Job: close the belly bay of a toy quadcopter and carry its cell. Datum: bay centre, outer face of the door at z = 0, z up into the craft, nose toward -y.

- Bay outline: |x| 16.3, |y| 24.8, corners cut from (12.8, 24.8) to (16.3, 18.6). Side walls are 1.15 thick and end at z = 1.1, but reach z = 0 ahead of y = -18.9.
- Front wall: inner face y = -23.6, 1.2 thick, with two slots 4.8 wide at x = ±5.3, z 1.35 to 2.65.
- M2 insert at (0, 20.5), mouth at z = 6.3. Its screw is M2 x 5, head 3.5 x 1.3, with a 1.4 neck 1.8 long under the head; it must stay with the door.
- Cell 18 x 40, 12 g, centred at y = -2.9, underside z = 3.1, on a 26 mm long pad. Walls beside it, from |x| = 9.3, end at z = 6.8.
- Connector at x = 12.3, y 4 to 16, underside z = 6.5.

A 2 m fall makes the cell push with 80 N. The cell needs air. 200,000 a year.

The 80 N decides the section. A flat plate held only at its ends would bow and let go, so two ribs, 1.1 mm thick, run beside the cell from the tongues to the screw and rise to z = 6.3. Over the 45 mm span the bending moment is 80 x (45/4 - 26/8) = 640 N mm, about 28 MPa at the rib tops. ABS yields near 40 MPa, so it holds, and injection moulding forms the ribs at no extra step.

Two tongues, 4.4 x 1.0 mm, hook into the front slots, so one screw is enough. The plate laps under the side walls and hides the joint.

The screw's head sits deep in a well, on a 1 mm web with a 1.6 mm hole. The M2 thread is driven through once; the 1.4 mm neck then turns freely, and the thread, 0.2 mm wider than the hole on each side, keeps the screw in. That hold is to be tested.

A short rib under the connector keeps it in its place. Eight slots, 5 x 1.8 mm, lie outside the ribs and let air in without weakening them.

CAD program (build123d, mm):

```python
"""Battery door, drawn in its place in the craft: its outer face, z = 0 in the brief, lies at z = 10.3 here. x and y are the same."""

import math
from build123d import *

WALL = 1
SKIN = 0.95
DRAFT = 0.02  # lean of upright walls, a little over 1 degree
RING_H = 7.6
SEAM = 26.2  # upper shell meets lower frame
BELLY = SEAM - RING_H / 2
BAY_BOTTOM = 10.3
BAY_X, BAY_Y, BAY_END_X, BAY_SIDE_Y = 16.3, 24.8, 12.8, 18.6
BAY = [(0, -BAY_Y), (BAY_END_X, -BAY_Y), (BAY_X, -BAY_SIDE_Y), (BAY_X, BAY_SIDE_Y), (BAY_END_X, BAY_Y), (0, BAY_Y)]
BAY_WALL, FRONT_WALL = 1.15, 1.2  # the bay's side walls; the wall that bears the door's tongues
DOOR_T = 1.1
DOOR_TOP = BAY_BOTTOM + DOOR_T
DOOR_PLAY = 0.15
TONGUE_X, TONGUE_W, TONGUE_Z = 5.3, 4.4, DOOR_TOP + 0.3
DOOR_RIB_TOP, DOOR_FRONT = 16.6, -BAY_Y + FRONT_WALL + 0.25  # deep ribs carry the cell from the tongues to the screw
VENT_X, VENT_L, VENT_W, VENT_PITCH, VENTS = 12.8, 5, 1.8, 7, 4
CELL_W = 18
CELL_Y = -2.9
CRADLE_X = CELL_W / 2 + 0.3
PLUG_W = 3.4
PLUG_H = 5.6
SOCKET_L = 6
PLUG_AT = (CRADLE_X + BAY_WALL + DOOR_PLAY + PLUG_W / 2, 10, BELLY - PLUG_H / 2)  # mouth of the socket
DOOR_SCREW_Y, DOOR_SEAT = 20.5, DOOR_RIB_TOP - WALL
CAPTIVE_HEAD_D = 3.5
KEEPER_D = 1.6


def outline(points, z, inset=0.0, rise=0.0, lean=DRAFT):
    """The outline as a face at height z, each edge moved in by inset and by its lean over rise."""
    rows = [(*p, *(0, lean)[len(p) - 2:]) for p in points]
    if rows[0][0] == 0:
        rows = rows[1:] + [(-a[0], a[1], *b[2:]) for a, b in zip(rows[-2::-1], rows[::-1])]
    edges = []
    for a, b in zip([rows[-1], *rows], rows):
        run = Vector(b[:2]) - Vector(a[:2])
        inward, turn = Vector(-run.Y, run.X).normalized(), 2 * math.degrees(math.atan(2 * b[2] / run.length))
        move = inset * math.hypot(1, b[3]) + rise * b[3]
        edges.append((Vector(*b[:2], z), inward.rotate(Axis.Z, -turn), inward.rotate(Axis.Z, turn), move, Vector(*a[:2], z) + run / 2 + inward * (move - b[2]) if b[2] else None))
    corners = []
    for (corner, _, m, p, _), (_, n, _, q, _) in zip(edges, [*edges[1:], edges[0]]):
        cross = m.X * n.Y - m.Y * n.X
        corners.append(corner + (Vector(p * n.Y - q * m.Y, q * m.X - p * n.X) / cross if abs(cross) > 1e-6 else m * p))
    return Face(Wire([Edge.make_three_point_arc(a, edge[4], b) if edge[4] is not None else Edge.make_line(a, b) for a, b, edge in zip([corners[-1], *corners], corners, edges)]))


def turned(profile, span=360):
    """A solid of revolution about z from (radius, height) corners; a sector lies evenly about +x."""
    with BuildPart() as part:
        with BuildSketch(Plane.XZ.rotated((0, 0, -span / 2))):
            Polygon(*profile, align=None)
        revolve(axis=Axis.Z, revolution_arc=span)
    return part.part


def post(d, z0, z1, lean=DRAFT):
    """A round post of diameter d at its free end z1, thicker toward its root z0."""
    return turned([(0, z0), (d / 2 + lean * abs(z1 - z0), z0), (d / 2, z1), (0, z1)])


def rib(a, b, z0, z1, thick=BAY_WALL):
    """A drafted rib from a to b in plan, with its free edge at z1."""
    with BuildPart() as part:
        for z in (z0, z1):
            with BuildSketch(Plane.XY.offset(z)):
                with Locations((Vector(a) + Vector(b)) / 2):
                    grow = DRAFT * abs(z1 - z)
                    Rectangle(*((abs(q - p) or thick) + grow for p, q in zip(a, b)))
        loft(ruled=True)
    return part.part


step, x, root, well = -BAY_SIDE_Y - 0.3 + DOOR_PLAY, CRADLE_X + DOOR_T / 2, DOOR_TOP - 0.2, CAPTIVE_HEAD_D + 0.3
with BuildPart() as door:
    extrude(outline(BAY, BAY_BOTTOM), amount=DOOR_T)
    with Locations((0, step, BAY_BOTTOM)):
        Box(3 * BAY_X, BAY_Y, 3, align=(Align.CENTER, Align.MAX, Align.CENTER), mode=Mode.SUBTRACT)
    extrude(outline(BAY, BAY_BOTTOM, BAY_WALL + 2 * DOOR_PLAY, lean=0), amount=DOOR_T)
    add([rib((side * x, -BAY_Y), (side * x, DOOR_SCREW_Y), root, DOOR_RIB_TOP, DOOR_T) for side in (-1, 1)])
    add(rib((-CRADLE_X - DOOR_T, DOOR_SCREW_Y), (CRADLE_X + DOOR_T, DOOR_SCREW_Y), root, DOOR_RIB_TOP, DOOR_T))
    add(rib((-x, -BAY_Y), (x, DOOR_FRONT + 1.5), root, TONGUE_Z + WALL))  # carries the tongues
    split(bisect_by=Plane(origin=(0, DOOR_FRONT, DOOR_TOP), z_dir=(0, 1, -DRAFT)), keep=Keep.TOP)
    for side in (-1, 1):
        with BuildSketch(Plane.YZ.offset(side * TONGUE_X)):
            Polygon((DOOR_FRONT + 0.5, TONGUE_Z), (DOOR_FRONT + 0.5, TONGUE_Z + WALL), (-BAY_Y + 0.3, TONGUE_Z + WALL), (-BAY_Y, TONGUE_Z + WALL - 0.2), (-BAY_Y, TONGUE_Z + 0.1), (-BAY_Y + 0.15, TONGUE_Z), align=None)
        extrude(amount=TONGUE_W / 2, both=True)
    add(rib((x, PLUG_AT[1] + SOCKET_L / 2), (PLUG_AT[0], PLUG_AT[1] + SOCKET_L / 2), root, DOOR_RIB_TOP, DOOR_T))  # shuts the connector in
    with Locations((0, DOOR_SCREW_Y)):
        add(post(well + 2 * SKIN, root, DOOR_RIB_TOP, DRAFT / 2))
        add([post(well, BAY_BOTTOM - 1, DOOR_SEAT, DRAFT / 2), post(KEEPER_D, BAY_BOTTOM, DOOR_RIB_TOP + 1, 0)], mode=Mode.SUBTRACT)
    with BuildSketch(Plane.XY.offset(BAY_BOTTOM)):
        with Locations((0, CELL_Y)), GridLocations(2 * VENT_X, VENT_PITCH, 2, VENTS):
            SlotOverall(VENT_L, VENT_W, rotation=90)  # vents
    extrude(amount=DOOR_T, mode=Mode.SUBTRACT)

result = door.part
```
